A drone's pump feeds two spray heads through a plastic tee. Each outlet needs a part that meters the liquid, so that the long hose behind it runs without pressure.

The shoulder inside the outlet is the datum:
- The outlet's bore is 6.1 mm. It ends at the shoulder, where a 4 mm passage brings the liquid.
- The hose's end comes to 4 mm from the shoulder; its bore is 4 mm.
- Wanted: 0.43 L/min of water at 0.23 MPa. Both outlets must match.
- The pump's bypass opens at 0.35 MPa.
- No leak round the outside.
- The liquid is filtered to about 0.2 mm and may be mildly corrosive or abrasive.
- 200 a year.

At 0.23 MPa water leaves a small hole at about 21 m/s. The fine hole is 0.73 mm wide and a little over two diameters long, so its discharge factor is about 0.8, and its 0.42 mm² pass 0.43 L/min. A 0.8 mm hole has 0.50 mm² and would pass about 0.52 L/min, 20% too much. The factor also hangs on the hole's edge, so the first part's flow is to be measured at 0.23 MPa before the rest are drilled. At 0.73 mm the hole is still over three times the size of what the filter lets through.

I turn it from stainless 303, which resists the chemicals and wears slowly at that speed. Everything is drilled in one chucking, so the holes run true to each other. That alone doesn't make two parts alike: 0.02 mm on the fine hole's width shifts the flow by about 5.5%. The two for one tee are therefore to be paired by their measured flow.

A 0.73 mm drill through the full 4 mm would be slow and apt to wander. The inlet is therefore 3 mm wide for 2 mm, then tapers, and the fine hole is only 1.6 mm long.

The outside is 6.18 mm, a 0.08 mm press in the plastic bore, which seals without glue. A 0.5 mm chamfer leads it in.

The part in OpenSCAD (millimetres):

```openscad
// Restrictor. The pump's pressure ends at its orifice, so that the boom's hose runs open; z = 0 lies on the tee's shoulder.

$fn = 96;

EDGE = 0.5;  // lead-in chamfers

// one in each arm of the tee meters its boom: 0.43 L/min at 0.23 MPa
RESTRICTOR_D = 6.18;
RESTRICTOR_L = 4;
RESTRICTOR_WAY = 3;
RESTRICTOR_WAY_L = 2;
ORIFICE = 0.73;

r = RESTRICTOR_D / 2;
way = RESTRICTOR_WAY / 2;

module restrictor() {
    rotate_extrude()
        polygon([
            [way, 0],
            [r - EDGE, 0],
            [r, EDGE],
            [r, RESTRICTOR_L],
            [ORIFICE / 2, RESTRICTOR_L],
            [ORIFICE / 2, RESTRICTOR_WAY_L + 0.4],
            [way, RESTRICTOR_WAY_L]
        ]);
}

restrictor();
```
